Here is the body of a 24-channel air valve for a haptic glove's backpack. Datum: the chassis floor, z up, origin in the block's middle. Standoffs, 4.2 mm across and 10.5 mm high, stand at (±53, ±17). A lid is bonded on at z = 14. Its underside has pockets 1.4 mm deep over the chambers and the trough, which give the fingers and their upper pads room and hold the exhaust nozzles.

A bought comb has 24 piezo fingers at 4 mm pitch, each 2.5 mm wide and 0.6 mm thick, with its underside at z = 13.3. Its spine, 95.6 by 2.4 mm, lies at y = -18. Rubber pads at y = 10, 1.8 mm wide and 0.3 mm thick, shut the supply with 0.15 N. Each finger needs its own sealed chamber and a 1.6 mm outlet tube toward -y.

Supply is 250 kPa through 6 mm hose in line along x, from block to block; the leak test is at 276 kPa. A wall stands 75.5 mm from the middle, and the hose bends at 18 mm radius. 600 a year.

The pad's 0.15 N must beat the air, so the supply nozzle is small: a 0.5 mm bore with a 0.7 mm lip. At 250 kPa, 0.385 mm² × 0.25 = 0.096 N push back.

Each chamber is 3 mm wide, 28 mm long and 2.4 mm deep, with 1 mm walls at the 4 mm pitch. Behind it, a slot 2.8 mm wide takes the finger's root and a trough takes the spine; potted, they part each chamber from the next.

A 5 mm gallery runs under all the nozzles. It ends at x = ±54: with the hose's bend and half its width that makes 54 + 18 + 3 = 75 mm, just inside the wall. Its end sockets take the hose 7 mm deep. The outlets are sockets of 1.75 mm.

Crossing bores and thin walls suit printed resin, flushed before curing. Printing won't hold the nozzle heights, so face, lips and root slots are skimmed in one set-up. The lips end 1.0 mm under the face, where the pads rest. Bored feet slip over the standoffs.

CAD program (build123d, mm):

```python
"""Valve block. 24 chambers. A bender with a rubber pad on each face lies between the supply nozzle below and the exhaust nozzle in the lid; the chamber feeds one channel tube.
Driven to 0 V it presses on the supply nozzle, and the channel is vented; at 24 V it shuts the exhaust. Without power it lies slack, clear of the exhaust.
A brake's bender has 0.5 of stroke: 0.25 is preload (0.15 N, against 0.096 N of 250 kPa on the whole lip), 0.12 lift, and 0.13 presses the exhaust shut.
A tactor's has 0.32: 0.11 is preload (0.066 N, against 0.024 N of 62 kPa), 0.12 lift, and 0.09 is for the exhaust. Face, root slots and lips are skimmed in one set-up."""

from build123d import *

TUBE_SOCKET = 1.75
VALVES, VALVE_PITCH, BLOCK, MODULE_HOLES = 24, 4, (116, 44, 14), [(x, y) for x in (-53, 53) for y in (-17, 17)]
CHAMBER = (3, 28, 2.4)
BENDER_T = 0.6
SEAT_Y = 10
SEAT_D = 0.5
SEAT_LIP = 0.7
SEAL_T = 0.3
ROOT_SLOT, ROOT_BOND, COMB_DROP = (2.8, 2), 0.05, 0.1  # each bender's root has a slot of its own, with a glue line under it and one over it
TROUGH = (97, 4, 1.1)
HOSE_D = 6
GALLERY_END = 54
HOSE_SOCKET = 7
MODULE_R = 4
UP, DOWN = (Align.CENTER, Align.CENTER, Align.MIN), (Align.CENTER, Align.CENTER, Align.MAX)
CUT = Mode.SUBTRACT


def slab(x0, x1, half, z0, z1, mode=Mode.ADD, y=0):
    with Locations(((x0 + x1) / 2, y, z0)):
        Box(x1 - x0, 2 * half, z1 - z0, align=UP, mode=mode)


def posts(places, d, z0, z1, mode=Mode.ADD):
    with Locations(*[(x, y, z0) for x, y in places]):
        Cylinder(d / 2, z1 - z0, align=UP, mode=mode)


def bores(places, d, x0, x1, mode=CUT):
    """Round features along x, at (y, z)."""
    with Locations(*[Pos(x0, y, z) * Rot(Y=90) for y, z in places]):
        Cylinder(d / 2, x1 - x0, align=UP, mode=mode)


def tube_sockets(mouths, depth):
    """Sockets with a lead-in, each along the z of its mouth."""
    with Locations(*mouths):
        Cylinder(TUBE_SOCKET / 2, depth, align=UP, mode=CUT)
        Cone(TUBE_SOCKET / 2 + 0.15, TUBE_SOCKET / 2, 0.4, align=UP, mode=CUT)


def spaced(count, pitch):
    return [(k - (count - 1) / 2) * pitch for k in range(count)]


def plate(length, width, thickness, radius, holes=(), d=0):
    with BuildPart() as part:
        with BuildSketch():
            RectangleRounded(length, width, radius)
            if holes:
                with Locations(*holes):
                    Circle(d / 2, mode=CUT)
        extrude(amount=thickness)
    return part.part


VALVE_X = spaced(VALVES, VALVE_PITCH)
CHAMBER_Y, GALLERY_Z = -CHAMBER[1] / 2, 7
COMB_Z, TROUGH_Y = -COMB_DROP - BENDER_T, CHAMBER_Y - ROOT_SLOT[1] - TROUGH[1] / 2
ROOT_BED = ROOT_BOND - COMB_Z
SUPPLY_LIP = SEAL_T - COMB_Z


def nozzles(lip, foot):
    with Locations(*[Pos(x, SEAT_Y, lip) * Rot(X=180 * (foot < lip)) for x in VALVE_X]):
        Cone(SEAT_LIP / 2, 1.2, abs(foot - lip), align=UP)


def comb_bed(mode):
    """The trough of the comb's spine and the slots of its roots, under the block's face."""
    slab(-TROUGH[0] / 2, TROUGH[0] / 2, TROUGH[1] / 2, -TROUGH[2], 0, mode, TROUGH_Y)
    with Locations(*[(x, CHAMBER_Y - ROOT_SLOT[1] / 2, 0) for x in VALVE_X]):
        Box(*ROOT_SLOT, ROOT_BED, align=DOWN, mode=mode)


floor, boss = BLOCK[2] - CHAMBER[2], HOSE_D / 2 + 1.1
with BuildPart() as part:
    with Locations((0, 0, floor - 1.4)):
        add(plate(*BLOCK[:2], BLOCK[2] - floor + 1.4, MODULE_R))
    posts(MODULE_HOLES, 7.6, 0, floor)
    slab(-GALLERY_END, GALLERY_END, boss, GALLERY_Z - boss, floor, y=SEAT_Y)
    slab(VALVE_X[0] - 2, VALVE_X[-1] + 2, 4.5, GALLERY_Z - 2, floor, y=-SEAT_Y - 2.5)
    posts(MODULE_HOLES, 4.6, 0, BLOCK[2], CUT)
    with BuildSketch(Plane.XY.offset(BLOCK[2])):
        with Locations(*[(x, 0) for x in VALVE_X]):
            Rectangle(*CHAMBER[:2])
    extrude(amount=-CHAMBER[2], mode=CUT)
    with Locations((0, 0, BLOCK[2])):
        comb_bed(CUT)
    nozzles(BLOCK[2] - SUPPLY_LIP, floor)
    posts([(x, SEAT_Y) for x in VALVE_X], SEAT_D, GALLERY_Z, BLOCK[2], CUT)
    bores([(SEAT_Y, GALLERY_Z)], HOSE_D - 1, -GALLERY_END, GALLERY_END)  # supply gallery
    for x in (-GALLERY_END, GALLERY_END - HOSE_SOCKET):  # a hose or plug is bonded into each end
        bores([(SEAT_Y, GALLERY_Z)], HOSE_D + 0.1, x, x + HOSE_SOCKET)
    posts([(x, -SEAT_Y) for x in VALVE_X], 1.2, GALLERY_Z, floor, CUT)
    outlets = [Pos(x, -SEAT_Y - 7, GALLERY_Z) * Rot(X=-90) for x in VALVE_X]
    tube_sockets(outlets, 5.5)
    with Locations(*outlets):
        Cylinder(0.55, 8, align=UP, mode=CUT)

result = part.part
```
